A research rover's frame has two levels of rails, and this upright joins them near each corner.

- The rails are 30 mm wide with 8 mm slots along the middle of each face. The gap between lower and upper rail is 145 mm.
- Heights from the post's lower end: at the front corners a side plate lies on the outer face, with 6.6 mm holes on the centreline at 40 and 105 mm.
- At the rear corners a bracket sits at each end of the front face, with its hole 18 mm from that end.
- Customers fix cables and instruments to it later, at heights not known now.
- Load: 100 N down, and up to 140 N fore and aft at the top.
- Outdoors, in rain.
- 20 a year, one pattern for all four corners.

Fixings are wanted on two different faces and at heights still unknown, so the post is the same kind of slotted profile as the rails: 30 × 30 mm with an 8 mm slot in each face. Nuts slide to any height, and one pattern serves all four corners without a drilled hole.

The piece is stock 6063-T6, black anodised against the weather and sawn square to 145 mm. Both ends stay plain, because the side plates and brackets hold the post by its slots.

Strength doesn't set the section. If one post took the whole 140 N as a cantilever, its foot would see 140 × 145 = 20 N m. With a section modulus of about 2,400 mm³ that is some 8 MPa.

CAD program (FreeCAD, mm):

```python
"""Post."""

import math
import FreeCAD as App
import Part
from FreeCAD import Vector

PITCH = {3: 0.5, 4: 0.7, 5: 0.8, 6: 1, 8: 1.25}  # metric coarse
CORE = {d: round(d - p, 1) for d, p in PITCH.items()}  # tap drills
PROFILE, PROFILE_ROUND = 30, 2
SLOT_OPEN, SLOT_LIP, SLOT_WIDE, SLOT_DEEP, SLOT_WEB = 8.2, 2.1, 16.5, 9, 2.2
END_THREAD = 8
LOWER_Z, UPPER_Z = 165, 340  # middles of the two levels
POST_L = UPPER_Z - LOWER_Z - PROFILE

half, floor = PROFILE / 2, PROFILE / 2 - SLOT_DEEP
web = SLOT_WEB / math.sqrt(2)
side = [(half, SLOT_OPEN / 2), (half - SLOT_LIP, SLOT_OPEN / 2), (half - SLOT_LIP, SLOT_WIDE / 2), (SLOT_WIDE / 2 + web, SLOT_WIDE / 2), (floor, floor - web)]
outline = side + [(u, -v) for u, v in reversed(side)]

post = Part.makeBox(PROFILE, PROFILE, POST_L, Vector(-half, -half, 0))
post = post.makeFillet(PROFILE_ROUND, [e for e in post.Edges if abs(e.BoundBox.ZLength - POST_L) < 0.01])

wire = Part.makePolygon([Vector(u, v, 0) for u, v in outline + outline[:1]])
slot = Part.Face(wire).extrude(Vector(0, 0, POST_L))
for i in range(4):
    post = post.cut(slot.rotated(Vector(0, 0, 0), Vector(0, 0, 1), 90 * i))
post = post.cut(Part.makeCylinder(CORE[END_THREAD] / 2, POST_L))

result = post
Part.show(result)
```
